A belt pulley on a gantry's arm turns on a fixed axle, which also serves to tension the belt. We need 20 of these axles a year.

All sizes are from the belt's middle plane. The pulley has two ball bearings of 8 mm bore. With their spacers the inner rings fill the space from 6 mm in front to 8 mm behind, and they may be clamped; an inner ring is 10.6 mm across.

Two walls carry the axle, each from 8 to 15 mm off the plane. They have upright slots, 10.5 mm wide in front and 8.1 behind. From above, an M4 screw comes down through each wall, 11.5 mm off the plane, to pull the axle up. A flat knurled M6 nut, 6 mm thick, then locks it from behind by hand.

The belt pulls with up to about 160 N. The axle goes in from the front.

Going in from the front suggests a stepped shape, like a bolt. A head of 10.4 mm fills the front slot, and its shoulder bears on the front inner ring without touching the outer one. Behind it a 7.98 mm shank carries both bearings and fits the rear slot.

The shank stops 14.5 mm behind the plane, 0.5 short of the wall's outer face. The nut therefore presses on the wall and not on the shank, and draws rings and spacers tight. The M6 stud ends at 23 mm, 2 mm past the nut.

Two M4 cross threads, one through head and one through shank, take the tension screws. Between them 160 N over 23 mm bends the shank with 0.92 N m, or 18 MPa.

Stainless 303 turns and threads well. The lathe does everything except the cross threads, which are drilled and tapped in a jig so that both point the same way.

The model, in build123d:

```python
"""Return axle. z = 0 is its shoulder, 6 mm in front of the belt's middle plane, and +z looks to the front. Its head bears on the front inner ring; a finger-tight nut on its stud draws rings and spacers against the fork's rear wall."""

from build123d import *

BEARING_W = 5
BEARING_GAP = 2  # between a wheel's two bearings
STACK = BEARING_GAP + 2 * BEARING_W
SPACER_D = 10.4
AXLE_D = 7.98
LEAD_IN = 0.4
FORK_GAP = 16
FORK_WALL = 7
TENSION_Y = FORK_GAP / 2 + FORK_WALL / 2
RETURN_HEAD_L, RETURN_SHANK_L, RETURN_STUD_L = 9, 20.5, 8.5
RELIEF_D, RELIEF_W, THREAD_LEAD, SHANK_LEAD = 4.6, 1.6, 0.7, 0.6
RETURN_SHOULDER = STACK / 2  # from the middle of the pulley
ON = (Align.CENTER, Align.CENTER, Align.MIN)
UNDER = (Align.CENTER, Align.CENTER, Align.MAX)
SIDES = (-1, 1)

with BuildPart() as axle:
    Cylinder(SPACER_D / 2, RETURN_HEAD_L, align=ON)
    Cylinder(AXLE_D / 2, RETURN_SHANK_L, align=UNDER)
    with Locations((0, 0, -RETURN_SHANK_L)):
        Cylinder(RELIEF_D / 2, RELIEF_W, align=UNDER)
    with Locations((0, 0, -RETURN_SHANK_L - RELIEF_W)):
        Cylinder(6 / 2, RETURN_STUD_L - RELIEF_W, align=UNDER)
    ends = axle.edges().filter_by(GeomType.CIRCLE).group_by(Axis.Z)
    chamfer(ends[2].sort_by(SortBy.RADIUS)[-1], SHANK_LEAD)
    chamfer(axle.edges().group_by(Axis.Z)[-1], LEAD_IN)
    chamfer(axle.edges().group_by(Axis.Z)[0], THREAD_LEAD)
    with Locations(Plane.XZ), Locations(*[(0, s * TENSION_Y - RETURN_SHOULDER) for s in SIDES]):
        Hole(4 / 2)

result = axle.part
```
